This piece holds the top of a +7 kV anode off its earthed bracket and lets it grow 0.8 mm in a bake. Heights run up from the anode rail's top face. The rail is 1.21 mm thick with a 7 mm hole, and has 9 mm free beneath it. The bracket's underside is at 20.4 mm; it is also 1.21 mm thick with a 7 mm hole. The ceiling is at 26 mm.

Two cups of 0.46 mm sheet with 7 mm holes are clamped by your part: a live one on the rail, 7.5 mm high and open upward, and an earthed one at the upper end, 6 mm high and open downward. They must overlap, yet keep 3 mm apart. Between the upper cup and the bracket goes a spring of 8 mm inside diameter, 12 mm free length and 4.1 N/mm, which should press with about 14 N. Ultra-high vacuum, 450 °C, 2,000 a year.

Alumina insulates at 7 kV, bears the bake and gives off almost no gas. It is weak in tension, so the shape keeps it in compression: a shoulder 10 mm across, with a 6.7 mm spigot at each end. Pressing and firing suits such a plain round form, with no threads.

The shoulder is 11 mm long. With both cups that leaves 8.5 mm for the spring, which is then 3.5 mm short of its free length and gives 14 N. The cups overlap by 1.6 mm, and the upper rim stays 5.5 mm above the live cup's floor.

The lower spigot, 3.5 mm long, passes through cup and rail. The upper one is 12 mm: it guides the spring and slides in the bracket with 0.3 mm of play, standing 1.8 mm proud when cold. The spigots' ends and the shoulder's two rims have 0.4 mm chamfers, since sharp ceramic edges chip. The shoulder's flat faces are then 9.2 mm across, and still bear on the cups 1.1 mm wide all round their 7 mm holes.

CAD program (build123d, mm):

```python
"""Sliding insulator. The upper stand-off: its long spigot carries the spring and slides in the bracket.
z = 0 is the shoulder's lower face, which rests on the live cup's floor, 0.46 above the rail's top face."""

from build123d import *

EDGE = 0.4  # chamfer on the spigots' ends and the shoulder's rims
STANDOFF_D = 10
STANDOFF_L = 11
SPIGOT_D = 6.7
SPIGOT_L = 3.5
SPRING_L = 8.5
ON_BASE = (Align.CENTER, Align.CENTER, Align.MIN)
outer_spigot = SPIGOT_L + SPRING_L

with BuildPart() as piece:
    with Locations((0, 0, -SPIGOT_L)):
        Cylinder(SPIGOT_D / 2, SPIGOT_L + STANDOFF_L + outer_spigot, align=ON_BASE)
    chamfer(piece.edges().filter_by(GeomType.CIRCLE), EDGE)
    Cylinder(STANDOFF_D / 2, STANDOFF_L, align=ON_BASE)
    chamfer(piece.edges().filter_by(GeomType.CIRCLE).group_by(SortBy.RADIUS)[-1], EDGE)  # the shoulder's two rims

result = piece.part
```
